- Outer one of two plates that close a motor's cable entry and press its rubber seal. Datum: centre of the lid's entry face, z outward, y up.
- Entry face: 52 × 27, corners R4.5, two M4 screws at x ±21.5. The lid is earthed, and the screws have serrated washers that bite into the metal under them.
- Cables: 12.2 mm at x -7.5 and 8.8 mm at x 9.5, through ports of 14 and 10 mm. Their plugs are already on and won't pass the ports.
- The inner plate lies on the face, from z 0 to 3. It is open upward from y -4.2, 33.4 mm wide up to y 3.8, then widening to 38.4 mm at y 6.8 and above. A tongue on it, 28.6 mm wide, stands out to z 6 below y -4.2.
- The seal pushes outward with about 400 N over both plates.
- Water jets outside; must be earthed.
- 10,000 a year.

Since the plugs won't go through, the ports must open sideways. This plate comes down over the cables from above and the inner one closes them from below. It is die-cast in A380 to its final size, with its back unpainted for the earth, which also comes from the lid through the screws and their serrated washers.

- The face is 3 mm thick and covers the whole entry. A 29 mm slot from below takes the inner plate's tongue with 0.2 to 0.3 mm a side.
- A block 3 mm thick on its back fills the inner plate's opening, with 0.2 to 0.4 mm of play, so the seal is pressed above the cables too.
- The ports run straight down on both sides into the slot. Their mouths are 14 and 10 mm wide and let both cables in freely. With a round inner side, the feedback port's mouth would be 8 mm, and its jacket would be pressed past a sharp 37° edge, which can cut it. Rounding that edge to R0.5 would still leave only 8.7 mm. The tongue of metal between the ports is 5 mm wide, and its lower corners are rounded to R1.5 to lead the jackets in.
- The weakest strip, above the power port, is 6.3 mm high on average and 6 mm thick. If this plate took all the load, it would see 400 × 43 / 8 / 38 = 57 MPa.
- The walls have 2° of draft all round, holes and ports too, since the plate would stick in the die without it. It is taken off the metal, so that no gap shrinks. The die parts at the back of the face. Ports, slot and screw holes widen toward the back, so that the screws' washers keep their full seat in front.

CAD program (build123d, mm):

```python
"""Entry plate."""

from build123d import *

SOFT_R = 0.7
M4_HOLE = 4.5
COLLAR_W = 52
COLLAR_H = 27
COLLAR_R = 4.5
PLATE_T = 3
PLATE_SCREW_X = 21.5
PORTS = ((-7.5, 14), (9.5, 10))  # place and diameter: power, feedback
GATE_W, SPLIT_Y = 29, -4
MOUTH_R = 1.5  # leads the jackets into the ports; larger than SOFT_R, which rounds the front edge there
DRAFT = 2  # degrees, taken off the metal
BRIDGE_W, BRIDGE_Y, BRIDGE_FOOT_W = 38, 7, 33
PLATE_SCREWS = [(-PLATE_SCREW_X, 0), (PLATE_SCREW_X, 0)]


def ports(grow=0):
    with BuildSketch() as sketch:
        for x, d in PORTS:
            with Locations((x, 0)):
                Circle(d / 2 + grow)
    return sketch.sketch


def bridge(grow=0):
    """The block on the entry plate's back that reaches down between the inner plate's arms."""
    side = [(BRIDGE_FOOT_W / 2 + grow, SPLIT_Y - grow), (BRIDGE_FOOT_W / 2 + grow, BRIDGE_Y - 3 - grow),
            (BRIDGE_W / 2 + grow, BRIDGE_Y - grow), (BRIDGE_W / 2 + grow, COLLAR_H)]
    with BuildSketch() as sketch:
        Polygon(*side, *[(-x, y) for x, y in reversed(side)], align=None)
    return sketch.sketch


def gateway():
    """What the entry plate leaves open: the ports, and the slot under them for the inner plate's tongue."""
    with BuildSketch() as sketch:
        add(ports())
        with Locations((0, SPLIT_Y)):
            Rectangle(GATE_W, COLLAR_H, align=(Align.CENTER, Align.MAX))
        for x, d in PORTS:
            with Locations((x, 0)):
                Rectangle(d, -SPLIT_Y, align=(Align.CENTER, Align.MAX))
        fillet([v for v in sketch.vertices() if abs(v.X) < GATE_W / 2 - 1 and v.Y < SPLIT_Y / 2], MOUTH_R)
    return sketch.sketch


with BuildPart() as plate:
    # The die parts at the back of the face; face and block narrow away from there
    with BuildSketch(Plane.XY.offset(PLATE_T)):
        RectangleRounded(COLLAR_W, COLLAR_H, COLLAR_R)
    extrude(amount=PLATE_T, taper=DRAFT)
    with BuildSketch(Plane.XY.offset(PLATE_T)):
        RectangleRounded(COLLAR_W, COLLAR_H, COLLAR_R)
        add(bridge(), mode=Mode.INTERSECT)
    extrude(amount=-PLATE_T, taper=DRAFT)
    # All openings have their nominal size in front and widen toward the back
    with BuildSketch(Plane.XY.offset(2 * PLATE_T)):
        add(gateway())
        with Locations(*PLATE_SCREWS):
            Circle(M4_HOLE / 2)
    extrude(amount=-2 * PLATE_T, taper=-DRAFT, mode=Mode.SUBTRACT)
    fillet(plate.faces().sort_by(Axis.Z)[-1].outer_wire().edges(), SOFT_R)

result = plate.part
```
